A hybrid stepper's rotor has two packs of sheets with a ring magnet between them; one pack is turned by half a tooth. Each pack has 16 sheets and is 8 mm long, so 160,000 sheets are needed a year.

- Stator: bore 26 mm, eight poles with six teeth each, 7.2 degrees apart, parted by round 1 mm notches.
- Torque depends on the air gap, which should be 0.07 mm a side.
- Shaft: the sheets are pressed on a knurl 7.05 mm across, which must carry 0.42 N m at stall through 32 sheets.
- Magnet: 22 mm outside, 7.2 inside, magnetised along the shaft.

Teeth at the stator's pitch of 7.2 degrees make 50 round the rim. I part them with the same round 1 mm notches; the teeth are then about 0.62 mm wide at the finished tip, wider than the 0.5 mm sheet, which a punch can manage.

The sheet is varnished M400-50A electrical steel. A compound die cuts bore and teeth in one stroke, so they are concentric from the start. The bore is 7 mm, 0.05 less than the knurl, and the press fit carries the torque: 0.42 N m over 32 sheets is only 13 N mm each.

The finished diameter is 25.86 mm, for the gap asked. No punched and pressed stack runs that true, so the rim is ground once the packs are on their shaft. A sheet punched at 25.86 mm leaves nothing to grind: taking 0.05 mm a side off it would open the gap from 0.07 to 0.12 mm. So the die cuts the rim at 26.06 mm, which leaves 0.1 mm a side for grinding; the notches are centred on the finished rim.

The model, in FreeCAD:

```python
"""Rotor lamination."""

import FreeCAD as App
import Part
from FreeCAD import Vector

SHEET = 0.5
STATOR_BORE, AIR_GAP = 26, 0.07  # the stator is honed as a stack, and the rotor ground on its shaft
ROTOR_TEETH = 50
NOTCH_D = 1
ROTOR_BORE = 7
ROTOR_D = STATOR_BORE - 2 * AIR_GAP  # finished
GRINDING = 0.1  # a side, taken off once the packs are on their shaft
PUNCHED_D = ROTOR_D + 2 * GRINDING

notch = Part.makeCylinder(NOTCH_D / 2, SHEET, Vector(ROTOR_D / 2, 0, 0))
notches = [
    notch.rotated(Vector(0, 0, 0), Vector(0, 0, 1), i * 360 / ROTOR_TEETH)
    for i in range(ROTOR_TEETH)
]

lamination = (
    Part.makeCylinder(PUNCHED_D / 2, SHEET)
    .cut(Part.makeCylinder(ROTOR_BORE / 2, SHEET))
    .cut(notches)
)

result = lamination
Part.show(result)
```
